Between chest and hips, a toy humanoid's frame and leads need a white cover for front and flanks. x counts from the middle, y up from the chest seam, z forward from the hip axes' midpoint.

The pelvis inside reaches x = ±22.6, and ±24.6 below y = −24.8 behind z = −14.4. Its front face, at z = 17.7, has pilot holes for 2 mm screws at (±17.2, −21.3), and down its middle a groove, x = ±3.5, back to z = 15.9. The back shell meets the cover at z = −28, with half widths of 30.5 at the top, 26.4 at y = −16 and 24.9 at y = −32.5. Inside it, from z = −28 to −29.2, the frame's rear plate reaches x = ±24.1 at y = −8. The chest starts at y = 0.1.

Each hip drive swings about (±16.5, −52.5), within a radius of 28.1 and, with its screw heads, between z = −15.1 and 14.3, and must stay free.

A black trim plate, 1.5 thick, goes on the front: corners (±21.5, −2.2), (±21.3, −7.5), (±11.5, −15), (±7, −30.4), with 2.5 mm pegs, 3 long, at (0, −8) and (0, −24).

It is gripped by children's hands. 20,000 a year.

Three sides are enough, since the back shell closes the fourth: a U in plan, open above and below, drawn forward off its core. PC-ABS stands being gripped and gives a clean white surface without paint. The side walls are 1.7 mm thick and follow the back shell's hollow flanks, with 0.6° of draft. Held by the front alone, they are too limp for a grip: a strip 46 long, 24 high and 1.7 thick gives 46³ / (3 × 2300 × 9.8) = 1.4 mm a newton at its rear edge, so that the seam to the back shell gapes under a finger. So each wall has two ribs inside, from the front along the whole wall, since shorter ones would catch on the core. With 0.25° of draft they are 1.1 thick at the front, little enough not to show outside, and 0.7 at the rear.

The upper rib, at y = −8, goes on to z = −29.2. Its edge ends there at x = ±24.3, where the frame's rear plate stops it after 0.2; past the wall's end it keeps within x = ±26.3, clear of the back shell. On this rib alone, a finger 14 below it still twists the wall by 14² × 46 / (840 × 39) = 0.3 mm a newton. The lower rib, at y = −23.7, therefore ends at x = ±23 at the rear, where the top of the pelvis, x = ±22.5 at that height, stops it after 0.5.

The hip drives reach up to y = −52.5 + 28.1 = −24.4, and behind them the pelvis widens below −24.8. The side walls stand further out, where the drives' arc is about 0.9 lower, and are cut away below about y = −24.5 as far forward as z = 14.8, and only the front runs down to −32. A sloping facet cuts its lower edge over each hip.

The front lies at z = 21, which leaves depth for the trim's recess of 1.3 and a wall of 1.3 behind it. Two bosses with 2.65 mm holes take the pegs; they reach back to z = 16.3, the lower one in the pelvis's groove. Two screws sit in wells of 4.8 mm, on floors of 1.4 that rest on the pelvis.

The part in build123d (millimetres):

```python
"""Waist cover."""

import math
from functools import cache
from build123d import *

DRAFT = 0.6  # on the straight walls of mouldings
HIP_Z = 204.5
TRUNK_Z = 257  # seam between chest and waist
REACH = 20
CHEEK_IN = 14.6
PIP_D = 2.5
CLEAR = 2.2
TRUNK_BACK = -28
WAIST_FRONT = 21
SHELL = 1.7
WAIST_H = HIP_Z + REACH - TRUNK_Z
PANEL_T = 1.3
WAIST_TOP_X, WAIST_FOOT_X, WAIST_SEAM = 30.2, 24.6, 0.15
WAIST_FLANK = (26.4, -16, 110)  # it is hollow
WAIST_INSERT = [(21.5, -2.2, 0.8), (21.3, -7.5, 1.5), (11.5, -15, 1.5), (7, -30.4, 1.2)]
WAIST_PEGS = [(0, -8), (0, -24)]
WAIST_SCREW, WELL_D = (17.2, -21.3), 4.8
PELVIS_FRONT = 17.8
WAIST_NOTCH = -24.6
ALONG_Y = Plane(origin=(0, 0, 0), x_dir=(0, 0, 1), z_dir=(0, 1, 0))  # sketch axes z, x
RIB_T, RIB_DRAFT = 1.1, 0.25  # thickness at the front
FLANK_RIBS = [(-8, [(18.7, 24.1), (-29.2, 24.3), (-29.2, 26.3), (TRUNK_BACK, 26.3), (TRUNK_BACK, 27.2), (18.7, 26.5)]),
              (-23.7, [(18.7, 22.8), (TRUNK_BACK, 23), (TRUNK_BACK, 24.8), (18.7, 24)])]  # height, and outline in z and x


def sin(degrees):
    return math.sin(math.radians(degrees))


def cos(degrees):
    return math.cos(math.radians(degrees))


def shape(corners):
    """A closed outline through (x, y) or (x, y, radius) corners."""
    if sum(a[0] * b[1] - a[1] * b[0] for a, b in zip(corners, [*corners[1:], corners[0]])) < 0:
        corners = corners[::-1]
    spots, runs, edges = [Vector(*c[:2]) for c in corners], [], []
    for k, (corner, here) in enumerate(zip(corners, spots)):
        back, on = (spots[k - 1] - here).normalized(), (spots[(k + 1) % len(spots)] - here).normalized()
        r, half = corner[2] if len(corner) > 2 else 0, back.get_angle(on) / 2
        run = r * cos(half) / sin(half)
        runs.append((here + back * run, here + (back + on).normalized() * (r / sin(half) - r), here + on * run, r))
    for (start, middle, end, r), following in zip(runs, [*runs[1:], runs[0]]):
        if r:
            edges.append(Edge.make_three_point_arc(start, middle, end))
        edges.append(Edge.make_line(end, following[0]))
    return Face(Wire(edges))


def disc(d, x=0, y=0):
    return Face(Wire.make_circle(d / 2, Plane((x, y, 0))))


def both_sides(half):
    """The corners of a right half, and their mirror images."""
    return [*half, *((-c[0], *c[1:]) for c in reversed(half))]


def pair(spot):
    return [(side * spot[0], spot[1]) for side in (-1, 1)]


def inset(corners, by):
    """The corners of the outline that lies so far inside; by may give a distance for each side."""
    count, spots = len(corners), [Vector(*c[:2]) for c in corners]
    by = by if isinstance(by, list) else [by] * count
    sense = math.copysign(1, sum(a.cross(b).Z for a, b in zip(spots, spots[1:] + spots[:1])))
    ways = [(b - a).normalized() for a, b in zip(spots, spots[1:] + spots[:1])]
    out = []
    for k, corner in enumerate(corners):
        u, v = ways[k - 1], ways[k]
        turn = u.cross(v).Z * sense
        spot = spots[k] + (v * by[k - 1] - u * by[k]) / turn
        r = corner[2] if len(corner) > 2 else 0
        out.append((spot.X, spot.Y, max(r - math.copysign(1, turn) * min(by[k - 1], by[k]), 0.3) if r else 0))
    return out


def prism(outline, z0, z1, draft=0, on=Plane.XY):
    """The outline extruded from z0 to z1 over a plane; it narrows on the way by the draft."""
    with BuildPart() as part:
        extrude(outline, amount=abs(z1 - z0), dir=(0, 0, 1), taper=draft)
        if z1 < z0:
            mirror(about=Plane.XY, mode=Mode.REPLACE)
    return on.offset(z0).location * part.solid()


def pad(outline, z0, z1, draft=0, on=Plane.XY):
    add(prism(outline, z0, z1, draft, on))


def pocket(outline, z0, z1, draft=0, on=Plane.XY):
    add(prism(outline, z0, z1, draft, on), mode=Mode.SUBTRACT)


def holes(d, spots, z0, z1, draft=0, on=Plane.XY):
    add([prism(disc(d, *spot), z0, z1, draft, on) for spot in spots], mode=Mode.SUBTRACT)


def bosses(d, spots, z0, z1, draft=DRAFT, on=Plane.XY):
    add([prism(disc(d, *spot), z0, z1, draft, on) for spot in spots])


def wells(spots, mouth, seat, floor, wall=1.2):
    """Screw wells from a shell's outer face down to what it is screwed to."""
    way = math.copysign(1, floor - mouth)
    bosses(WELL_D + 2 * wall, spots, mouth + way * 0.4, floor)
    holes(WELL_D, spots, mouth, seat, DRAFT)
    holes(CLEAR, spots, seat, floor)


WAIST_SEAT = PELVIS_FRONT + 1.3
WAIST_OUTLINE = both_sides([(WAIST_TOP_X, -WAIST_SEAM), WAIST_FLANK, (WAIST_FOOT_X + 0.3, WAIST_H + 0.02)])


def waist_room():
    """The room between the side walls, open above and below, and the notches over the hips."""
    notch = shape([(-WAIST_TOP_X, WAIST_NOTCH + 0.3), (WAIST_TOP_X, WAIST_NOTCH + 0.3), (WAIST_TOP_X, WAIST_H - 2), (-WAIST_TOP_X, WAIST_H - 2)])
    return [prism(shape(inset(WAIST_OUTLINE, [SHELL, SHELL, -3] * 2)), TRUNK_BACK, PELVIS_FRONT + 0.15, DRAFT), prism(notch, TRUNK_BACK, CHEEK_IN + 0.2, DRAFT)]


@cache
def make_waist_cover():
    seat = WAIST_FRONT - PANEL_T
    with BuildPart() as cover:
        pad(shape(WAIST_OUTLINE), TRUNK_BACK, WAIST_FRONT, DRAFT)
        chamfer([e for e in cover.edges().group_by(Axis.Z)[-1] if abs(e.center().X) > 10], 3.2)
        add(waist_room(), mode=Mode.SUBTRACT)
        pocket(shape(inset(WAIST_OUTLINE, SHELL + 0.7)), PELVIS_FRONT, seat - 1.3, 40)
        pocket(shape(inset(both_sides(WAIST_INSERT), -0.1)), WAIST_FRONT, seat)
        for side in (-1, 1):
            # A sloping facet over each hip.
            facet = Face(Wire.make_polygon([(side * 9.4, WAIST_H - 0.4, WAIST_FRONT + 0.01), (side * 13, WAIST_H + 7.4, WAIST_FRONT + 0.01), (side * 25, WAIST_H - 0.4, WAIST_FRONT - 1.3)]))
            add(Solid.extrude(facet, (0, 0, 3)), mode=Mode.SUBTRACT)
            # Two ribs stop each flank on rear plate and pelvis; they run to the front, so that the core comes out.
            for y, outline in FLANK_RIBS:
                slab = shape([(side * x, y + way * RIB_T / 2) for x, way in ((20, -1), (30, -1), (30, 1), (20, 1))])
                add(prism(shape([(z, side * x) for z, x in outline]), y - 1, y + 1, on=ALONG_Y) & prism(slab, WAIST_FRONT, TRUNK_BACK - 2, RIB_DRAFT))
        wells(pair(WAIST_SCREW), WAIST_FRONT, WAIST_SEAT, PELVIS_FRONT - 0.1)
        bosses(5, WAIST_PEGS, seat - 1, seat - 3.4)
        holes(PIP_D + 0.15, WAIST_PEGS, seat, seat - 3.4)
    return cover.part


result = make_waist_cover()
```
